A small motor drives a laboratory shaker through a flat belt, and needs its pulley.

Heights in mm above the motor's mounting face.

- Motor: 3,000 rpm in use, 45 N mm. Shaft 5 mm, ending at 22, with a flat 2 mm off the axis from 10 to 22.
- Belt: 5 wide, 0.6 thick, its middle at 11. It runs to a crowned 40 mm pulley 45.5 mm away, which must turn at about 1,500 rpm.
- The belt must not climb off when the motor stands slightly askew.
- Screw heads on the motor's mounting plate reach a height of 5.4, at 15.6 mm from the axis; each is 5.6 across.
- The pulley has to come off the shaft for service, with a tool that reaches it from the side.
- It runs indoors, in the dry, beside the moving platform.
- Make 2,000 a year.

Halving 3,000 rpm for a 40 mm pulley takes a 20 mm one. At that diameter the belt pulls with 45 / 10 = 4.5 N, which asks little of the material, so I turn it from 6061-T6 aluminium bar. Bore and belt track are cut in one chucking and therefore run true to each other.

The track is 6 mm wide for the 5 mm belt. Flanges of 23 mm stand 1.5 mm above it on both sides, more than twice the belt's thickness, and keep the belt on if the motor stands askew.

A hub below the track would put its set screw under the shaft's flat, which begins at a height of 10 mm. The hub goes on top, 16 mm across and 7 mm high, and ends level with the shaft. An M4 set screw at 18.5 mm presses on the shaft's flat, with 5.5 mm of hub wall for its thread.

The part in OpenSCAD (millimetres):

```openscad
// Motor pulley. z = 0 is the lower edge of the belt track, 8 mm above the motor's mounting face.

$fn = 96;

HUB_D = 24;
PULLEY_W = 6;
PULLEY_HUB_H = 7;
PINION_D = 20;
PINION_BORE = 5;
PINION_FLANGE = [23, 1];
PINION_HUB_D = 16;

r = PINION_D / 2;
rim = PINION_FLANGE[0] / 2;
t = PINION_FLANGE[1];
hub = PINION_HUB_D / 2;
top = PULLEY_W + t + PULLEY_HUB_H;

// A solid of revolution about z, from points [radius, z].
module turned(profile) {
    rotate_extrude()
        polygon(profile);
}

module pulley() {
    difference() {
        turned([
            [PINION_BORE / 2, -t], [rim, -t], [rim, 0], [r, 0],
            [r, PULLEY_W], [rim, PULLEY_W], [rim, PULLEY_W + t],
            [hub, PULLEY_W + t], [hub, top - 0.3], [hub - 0.3, top],
            [PINION_BORE / 2, top]
        ]);
        translate([0, 0, top - PULLEY_HUB_H / 2])
            rotate([90, 0, 90])
                cylinder(r = 2, h = HUB_D);
    }
}

pulley();
```
